A plastic cap covers the elbow motor of a welding robot. Its flat round end, about 85 mm across, has a 54 mm opening that gives access to the motor's encoder. Close that opening.

Four moulded bosses for 2.9 mm tapping screws stand on a 68 mm circle round the opening, at 45° to the cap's axes. The encoder ends 14 mm below the cap's end face.

The lid meets spatter and dust but no load, and is taken off a few times in the robot's life. One per robot, 300 robots a year.

A plain disc is enough. At 84 mm across it covers the cap's end almost to the edge and overlaps the opening by 15 mm all round, so dust has a long way in. The rim stands 8 mm beyond the screws' centres.

It is 2 mm aluminium 5052-H32, laser-cut, tumbled and anodised. The sheet is stiff enough to lie flat between four screws, doesn't rust when scratched, and needs no tool at 300 a year.

The holes are 3.4 mm for the 2.9 mm screws. That 0.5 mm of play takes up the spread of the moulded bosses. The lid lies on top of the cap and adds nothing inside, so the encoder keeps its 14 mm.

The model, in FreeCAD:

```python
"""Encoder lid."""

import math
import FreeCAD as App
import Part
from FreeCAD import Vector

CLEAR = {3: 3.4, 4: 4.5, 5: 5.5, 6: 6.6, 8: 9, 10: 11, 12: 13.5, 16: 18}


class Ring:
    """A circle of screws."""

    def __init__(self, pcd, count, size, start=0):
        self.pcd = pcd
        self.count = count
        self.size = size
        self.start = start

    def at(self):
        return [polar(self.pcd / 2, self.start + k * 360 / self.count) for k in range(self.count)]


cap_end_d = 86
LID_T, LID_SCREWS = 2, Ring(68, 4, 3, 45)


def polar(radius, angle):
    return radius * math.cos(math.radians(angle)), radius * math.sin(math.radians(angle))


lid = Part.makeCylinder((cap_end_d - 2) / 2, LID_T)
holes = [Part.makeCylinder(CLEAR[LID_SCREWS.size] / 2, LID_T + 2, Vector(x, y, -1)) for x, y in LID_SCREWS.at()]
lid = lid.cut(holes)

result = lid
Part.show(result)
```
